Close the left side of a quadcopter's electronics bay against grass and knocks, and carry its light strip. Staff will take this part off often.

Datum: the axis of a round standoff, at deck level; x outward, y aft, z up, in mm. The standoff is 4.7 across from z 3.2 to 19.8 and 6 at its ends. In front, a metal cheek has its outer face at x 2.8, with M2 threads at (y, z) -63, 15.5 and -57, 7.9. The top plate is at z 23.

Circuit boards reach x 8.3 at z 4.4 to 6, and x 6.8 at z 13.9 to 15.5. Motor leads come in over the deck near y -48 and y -4; leave 4 mm of height there.

The strip is 36 x 6 x 0.8, with seven lamps at 5 mm pitch, the first 3.3 from its front end. A drop jerks the guard outward with 5 N. 3,000 a year.

PC-ABS is tough and springy enough for a snap, and a moulding can combine panel, clip and lamp windows. The wall is 1.5 mm. A flat panel stands at x 12.8, 3 mm clear of the wider board, and a wing folds inward at each end to reach the cheek and the standoff. The lower edge rises under the wings to let the motor leads in.

Two M2 screws hold the front. Behind, a C-clip 1.1 mm thick grips the standoff's waist over 215 degrees. Its mouth is 4.54 mm, so the 4.7 mm waist spreads it by 0.16 mm each time. A web stiffens the front jaw and the rear one springs. A solid web would make a lump 3.6 mm thick with the wing, which would sink and show outside, so it is cored right through from below, to walls of about 1 mm; the thickest spot left is about 2.1 mm. I estimate that the clip holds 9 N, to be tested on the loosest fit, against the 5 N jerk. The rear jaw wraps 110 degrees, and the spread strains it by about 1.2 %; PC-ABS stands about 1.5 % in a snap that is worked often. A wrap of 125 degrees would hold about 17 N, but with a mouth of 4.25 mm and a spread of 0.45 mm it would strain the jaw by about 2.3 %, and the clip would craze and crack.

Two ribs, 1 mm high, carry the strip behind seven windows 2 mm square. A brim along the top stiffens the long edge, and louvres in the front wing let air through.

The model, in build123d:

```python
"""Left guard, in the quadcopter's own axes: x from its centre plane, z from the ground. The brief's datum lies at (13.2, 19.7, 18)."""

import math
from build123d import *

ARM_T = 5
MIDDLE_T = 2
STANDOFF_H = 23
Z_ARM = 11                                  # underside of the quadcopter's arms, above the ground
Z_MOTOR = Z_ARM + ARM_T
Z_DECK = Z_MOTOR + MIDDLE_T
M2_CLEAR = 2.2
POST_X = 13.2
POST_Y = 19.7
CHEEK_X = 10
CHEEK_T = 6
GUARD_SCREWS = [(-43.3, 33.5), (-37.3, 25.9)]
STRIP_L = 36
STRIP_Y = -7
GUARD_X, GUARD_WALL, GUARD_FOLD, GUARD_LEAN, GUARD_RIB = 26, 1.5, (-26.6, 27.4), 24, 1
CLIP_Z, CLIP_WALL = (23.6, 37.6), 1.1       # the clip on the standoff's waist
CLIP_WRAP = (110, 105)                      # of its rear jaw, which springs, and of the stiff front one
GUARD_FOOT = Z_DECK + 0.6                   # the vestige of the gate on this edge, 0.5 at most, stays off the deck
GUARD_TOP, BRIM_X, BRIM_Y, BRIM_TIP = 38.6, GUARD_X - 5, (-28.5, 7), (38.1, 39.3)
GUARD_EDGE = [(-47.3, 33.8), (-42.3, 37.9), (-39.5, 36.6), (-30.7, 36.3), (-29.2, GUARD_TOP), (7.3, GUARD_TOP), (12.5, 36.3), (17.5, CLIP_Z[1]), (21.5, CLIP_Z[1]), (21.5, CLIP_Z[0]),
              (17.5, CLIP_Z[0]), (11.5, 22.6), (5.5, GUARD_FOOT), (-22.5, GUARD_FOOT), (-24.5, 22.4), (-39, 22.4)]
GUARD_PANEL = [(-27.6, 35.7), (-26.2, 37.4), (7.3, 37.4), (12.5, 35), (19.5, 36.4), (19.5, 25.4), (11.3, 24.1), (5, 20), (-21.2, 20)]
LAMP_Y, LAMP_Z, LAMP_PITCH, LAMPS, LAMP_W = -21.7, 33.5, 5, 7, 2
CHEVRONS = [(-18, 2.1, 23.9), (-11.1, 2.5, 23.2), (-3.6, 2.9, 22.8), (5, 3.3, 22.2)]    # middle, half width, tip
POST_WAIST = 4.7
CLIP_BORE = POST_WAIST + 0.06
LOW = (Align.CENTER, Align.CENTER, Align.MIN)
SIDES = (1, -1)


def outline(corners, radius=0.0):
    """A face from corners (x, y) or (x, y, radius); a radius shrinks where its edges are too short for it."""
    points = [Vector(*c[:2]) for c in corners]
    count = len(points)
    ways = [(points[(i + 1) % count] - points[i]).normalized() for i in range(count)]
    turns = [math.acos(max(-1, min(1, ways[i - 1].dot(ways[i])))) for i in range(count)]
    wish = [(c[2] if len(c) > 2 else radius) * math.tan(t / 2) if t > 1e-3 else 0 for c, t in zip(corners, turns)]
    room = [min(1, (points[(i + 1) % count] - points[i]).length / max(wish[i] + wish[(i + 1) % count], 1e-9)) for i in range(count)]
    reach = [wish[i] * min(room[i - 1], room[i]) for i in range(count)]
    edges = []
    for i in range(count):
        start, end = points[i] - ways[i - 1] * reach[i], points[i] + ways[i] * reach[i]
        if reach[i]:
            edges.append(Edge.make_tangent_arc(start, ways[i - 1], end))
        onward = points[(i + 1) % count] - ways[i] * reach[(i + 1) % count]
        if (onward - end).length > 1e-6:
            edges.append(Edge.make_line(end, onward))
    face = Face(Wire(edges))
    return face if face.normal_at().Z > 0 else -face


def flipped(corners):
    return [(-c[0], *c[1:]) for c in corners]


def whole(half):
    """Both halves of an outline that is symmetric about x = 0."""
    return half + flipped([c for c in half[::-1] if c[0]])


def side_view(x):
    """The plane at x on which outlines are drawn as (y, z)."""
    return Plane.YZ.offset(x)


def guard_body(inset):
    """All that lies inboard of the guard's face: a flat panel, with a wing folded inward at each end."""
    x, tab, slant = GUARD_X - inset, CHEEK_X + CHEEK_T + GUARD_WALL - inset, inset * 0.42
    fold = Plane((0, *GUARD_FOLD), x_dir=(1, 0, 0), z_dir=(0, -math.sin(math.radians(GUARD_LEAN)), math.cos(math.radians(GUARD_LEAN))))
    front = Solid.extrude(fold.offset(-60) * outline([(0, 80), (x, 80), (x, slant), (tab, slant - 8.5), (tab, -40), (0, -40)]), fold.z_dir * 120)
    rear = Solid.extrude(outline([(0, -60), (x, -60), (x, 11.4 - slant, 5 - inset), (POST_X + 2, 22.2 - inset * 1.42), (0, 22.2 - inset * 1.42)]), (0, 0, 50))
    return front & rear


hand = 1

outer, inner = guard_body(0), guard_body(GUARD_WALL)
bore = CLIP_BORE / 2
lips = [(bore * math.cos(wrap), bore * math.sin(wrap)) for wrap in map(math.radians, CLIP_WRAP)]
rear, front = ([(x, y), (x - 0.7, y + 0.4), (x - 0.7, 5), (-5, 5)] for x, y in lips)    # with a lead-in of 30 degrees
mouth = [(0, 0), *rear, *[(x, -y) for x, y in front[::-1]]]
seam = outline(GUARD_PANEL, 0.8)
seam = extrude(side_view(POST_X) * (seam - offset(seam, -0.5)).face(), 15, dir=(1, 0, 0)) - guard_body(0.3)
low, high = CLIP_Z[0] + 0.3, CLIP_Z[1] - 0.3
with BuildPart() as clip:
    with BuildSketch(Plane((POST_X, POST_Y, low))):
        Circle(bore + CLIP_WALL)
        add(outline([(0, -bore - CLIP_WALL), (6.3, -bore - CLIP_WALL - 0.3), (2.4, 0), (0, 0)]))    # a web to the wing
        add(outline(mouth), mode=Mode.SUBTRACT)
    extrude(amount=high - low)
    draft = [(POST_X - 3, low + 0.2), (POST_X + 7, low), (POST_X + 7, high), (POST_X - 3, high - 0.2)]
    extrude(Plane.XZ.offset(-POST_Y) * outline(draft), 6, both=True, mode=Mode.INTERSECT)
    extrude(Pos(POST_X, POST_Y, low) * outline([(2.4, -2.7), (5.1, -2.8), (3.4, -1.1)], 0.2), 15, taper=0.5, mode=Mode.SUBTRACT)    # the web is cored from below
with BuildPart() as part:
    add(outer)
    add(inner, mode=Mode.SUBTRACT)
    extrude(side_view(POST_X + 2.2) * outline(GUARD_EDGE, 0.6), 15, mode=Mode.INTERSECT)
    add(seam, mode=Mode.SUBTRACT)
    add(clip.part)
    with Locations((POST_X, POST_Y, Z_DECK)):
        Cylinder(bore, STANDOFF_H, align=LOW, mode=Mode.SUBTRACT)
    brim = [(GUARD_X - 0.2, GUARD_TOP), (BRIM_X, BRIM_TIP[1]), (BRIM_X, BRIM_TIP[0]), (GUARD_X - 0.2, 37)]
    extrude(Plane.XZ.offset(-BRIM_Y[0]) * outline(brim), BRIM_Y[0] - BRIM_Y[1])
    with BuildSketch(side_view(GUARD_X - GUARD_WALL)), Locations([(STRIP_Y, LAMP_Z + side * 2.3) for side in SIDES]):    # ribs for the light strip
        Rectangle(STRIP_L - 4, 1)
    extrude(amount=-GUARD_RIB)
    for y, half, tip in CHEVRONS:    # scoops that fade out upward
        scoop = Plane((GUARD_X - 0.55, y, tip), x_dir=(0, 1, 0), z_dir=(1, 0, -0.08))
        extrude(scoop * outline(whole([(0, 0), (half, half * 0.6), (half, 7.5), (0, 7.5)])), 1, dir=(1, 0, 0), mode=Mode.SUBTRACT)
    with BuildSketch(side_view(GUARD_X + 1)):
        with Locations([(LAMP_Y + k * LAMP_PITCH, LAMP_Z) for k in range(LAMPS)]):
            Rectangle(LAMP_W, LAMP_W)
        with Locations((LAMP_Y + LAMPS * LAMP_PITCH + 0.3, LAMP_Z + 0.25)):    # the slit runs into the seam, so that no film is left between them
            Rectangle(1.2, LAMP_W + 0.5)
        with Locations((-33.6, 32.3), (-31.4, 27.2)):    # louvres
            Rectangle(6.4, 1.3)
        with Locations(GUARD_SCREWS):
            Circle(M2_CLEAR / 2)
    extrude(amount=-11.5, mode=Mode.SUBTRACT)
    with BuildSketch(side_view(CHEEK_X + CHEEK_T + GUARD_WALL)), Locations(GUARD_SCREWS):
        Circle(4.2 / 2)
    extrude(amount=5, mode=Mode.SUBTRACT)
    if hand < 0:
        mirror(about=Plane.YZ, mode=Mode.REPLACE)

result = part.part
```
